This is the fixed core of a drone's outrunner motor. Datum: motor axis, mounting face z 0, up positive.
- Below: recess 34 mm, 2 deep; four M4 screws from underneath, radius 22, on the diagonals, reaching z 8; 2 mm dowel, radius 27.2, at 45°.
- Two bearings, 28 mm outside, 8 wide, at z 4 to 12 and 23 to 31. The lower is pushed up with 150 N; the upper slides on a spring and shim, 1.9 mm together.
- Between them a spacer with a 24.2 mm collar.
- Stator: bore 60 mm, z 13 to 30.5, with three inward keys 1 mm high, 4 mm in radius.
- Winding from z 10.5, outside radius 32; its three leads drop at radius 36, at 0° and ±20°.
- Rotor: 90 mm ring above z 10; 35 mm skirt bore above z 29.
- 5.2 N m; cooling air must rise through it.
- Spray; 1,500 a year.

Bearings and stator must share one axis, so the piece is turned from 6061-T6 with all three seats cut in one chucking, the lower bearing's by a back-boring bar through the 25 mm shoulder. The air passages are milled afterwards.

A central column, 33 mm outside, holds both bearings in 28.03 mm seats and leaves 1 mm to the rotor's skirt. Between the seats stands a 25 mm shoulder. The lower bearing pushes up against it, so the 150 N does not depend on the fit; the spring and shim stand on its upper side.

The stator sits on a separate thin cylinder, 59.9 mm outside with a 2 mm wall. Three grooves take its keys: 5.2 / 0.03 / 3 = 58 N each. The well between column and cylinder is an air duct. Air enters between four 9 mm arms in the foot and rises through windows in the floor. Six 3 mm spokes carry the outer rim, and the leads drop between them.

The floor is 10 mm high, which gives the M4 screws 8 mm of thread.

The part in CadQuery (millimetres):

```python
"""Stator carrier."""

import math
import cadquery as cq

LEAD_IN = 0.3  # chamfer on seats, spigots and shaft ends
EDGE_BREAK = 0.2  # chamfer on turned rims that a hand meets; milled edges are tumbled
CORNER_R = 4.2  # inside corners, for an 8 mm cutter
DIAGONALS = (45, 135, 225, 315)
MOTOR_SCREW_R = 22  # four M4 on a 44 mm circle
DOWEL_D, DOWEL_L, DOWEL_OUT, DOWEL_R = 2, 6, 2, 27.2  # clocks the motor on its mounting face
DOWEL_ROOM = 0.5
PILOT_D = 34
PILOT_H = 1.5
BEARING_OD = 28
BEARING_W = 8
BEARING_SEAT_R = (BEARING_OD + 0.03) / 2  # the lower bearing is bonded, as aluminium would lose a press fit when hot; the upper one slides
LOW_BEARING_H, TOP_BEARING_H = 4, 23
SHOULDER_D = 25
WAVE_H = 1.4
SHIM_T = 0.5
TOP_SHOULDER_H = TOP_BEARING_H - WAVE_H - SHIM_T
COLUMN_R = 16.5
COLUMN_H = TOP_BEARING_H + BEARING_W
FOOT_R, FOOT_H, FOOT_ARM_W = 29.5, 5.5, 9
FLOOR_H = 10
RIM_R, RIM_W, RIM_TOP = 45, 2, 9
SPOKES, SPOKE_W = 6, 3
STACK_H = 13  # the shoulder that the stack stands on
STACK_SHOULDER_R = 31.3
STATOR_BORE_R, SEAT_PLAY, SEAT_WALL = 30, 0.05, 2
KEY_R, KEY_DEPTH, KEY_PLAY, KEYS = 4, 1, 0.1, 3
SHEET_T, SHEETS = 0.35, 50
STACK_L = SHEET_T * SHEETS


def polar(radius, angle):
    return radius * math.cos(math.radians(angle)), radius * math.sin(math.radians(angle))


def spots(radius, angles=DIAGONALS):
    return [polar(radius, a) for a in angles]


def half_section(points):
    """The face that a round piece is revolved from, as (radius, z)."""
    return cq.Workplane("XZ").polyline(points).close()


def windows(inner, outer, height, count, web, corner, start=0):
    """Openings between two radii, parted by straight webs."""
    openings = cq.Workplane("XY").circle(outer).circle(inner).extrude(height)
    bar = cq.Workplane("XY").box(outer + 1, web, height, centered=(False, True, False))
    for i in range(count):
        openings = openings.cut(bar.rotate((0, 0, 0), (0, 0, 1), i * 360 / count))
    return openings.edges("|Z").fillet(corner).rotate((0, 0, 0), (0, 0, 1), start)


DOWEL_SPOT = polar(DOWEL_R, DIAGONALS[0])
SEAT_R = STATOR_BORE_R - SEAT_PLAY
WELL_R = SEAT_R - SEAT_WALL
KEY_AT = STATOR_BORE_R + KEY_R - KEY_DEPTH


def carrier_outside():
    """From the pilot round the rim to the top of the stator's seat."""
    pilot, top = PILOT_D / 2 - 0.05, STACK_H + STACK_L
    return [(pilot - LEAD_IN, -PILOT_H), (pilot, LEAD_IN - PILOT_H), (pilot, 0), (FOOT_R, 0), (FOOT_R, FOOT_H), (RIM_R - LEAD_IN, FOOT_H), (RIM_R, FOOT_H + LEAD_IN),
            (RIM_R, RIM_TOP - EDGE_BREAK), (RIM_R - EDGE_BREAK, RIM_TOP), (STACK_SHOULDER_R, RIM_TOP), (STACK_SHOULDER_R, STACK_H), (SEAT_R, STACK_H),
            (SEAT_R, top - LEAD_IN), (SEAT_R - LEAD_IN, top)]


def carrier_windows():
    """Air comes in between the foot's arms, and rises through the well and between the spokes."""
    return (windows(PILOT_D / 2 + 0.5, WELL_R - 0.3, FLOOR_H, 4, FOOT_ARM_W, CORNER_R, 45),
            windows(STACK_SHOULDER_R + 0.7, RIM_R - RIM_W, RIM_TOP, SPOKES, SPOKE_W, CORNER_R, 180 / SPOKES),
            windows(PILOT_D / 2 + 0.5, FOOT_R + 10, FOOT_H, 4, FOOT_ARM_W, CORNER_R, 45))


seat, shoulder, low_top = BEARING_SEAT_R, SHOULDER_D / 2, LOW_BEARING_H + BEARING_W
inner, outer, foot = carrier_windows()
keys = cq.Workplane("XY", origin=(0, 0, STACK_H)).polarArray(KEY_AT - KEY_PLAY, 0, 360, KEYS).circle(KEY_R).extrude(STACK_L)
screws = cq.Workplane("XY").pushPoints(spots(MOTOR_SCREW_R)).circle(2).extrude(FLOOR_H)  # M4
dowel = cq.Workplane("XY").pushPoints([DOWEL_SPOT]).circle(DOWEL_D / 2).extrude(DOWEL_L - DOWEL_OUT + 2 * DOWEL_ROOM)

carrier = (
    half_section(carrier_outside() + [
        (WELL_R, STACK_H + STACK_L), (WELL_R, FLOOR_H), (COLUMN_R, FLOOR_H), (COLUMN_R, COLUMN_H), (seat + LEAD_IN, COLUMN_H), (seat, COLUMN_H - LEAD_IN),
        (seat, TOP_SHOULDER_H), (shoulder, TOP_SHOULDER_H), (shoulder, low_top), (seat, low_top), (seat, LOW_BEARING_H - 0.5), (seat + LEAD_IN, LOW_BEARING_H - 1),
        (seat + LEAD_IN, -PILOT_H)])
    .revolve(360, (0, 0, 0), (0, 1, 0))
    .cut(foot)
    .cut(inner)
    .cut(outer)
    .cut(keys)
    .cut(screws)
    .cut(dowel)
)

result = carrier
```
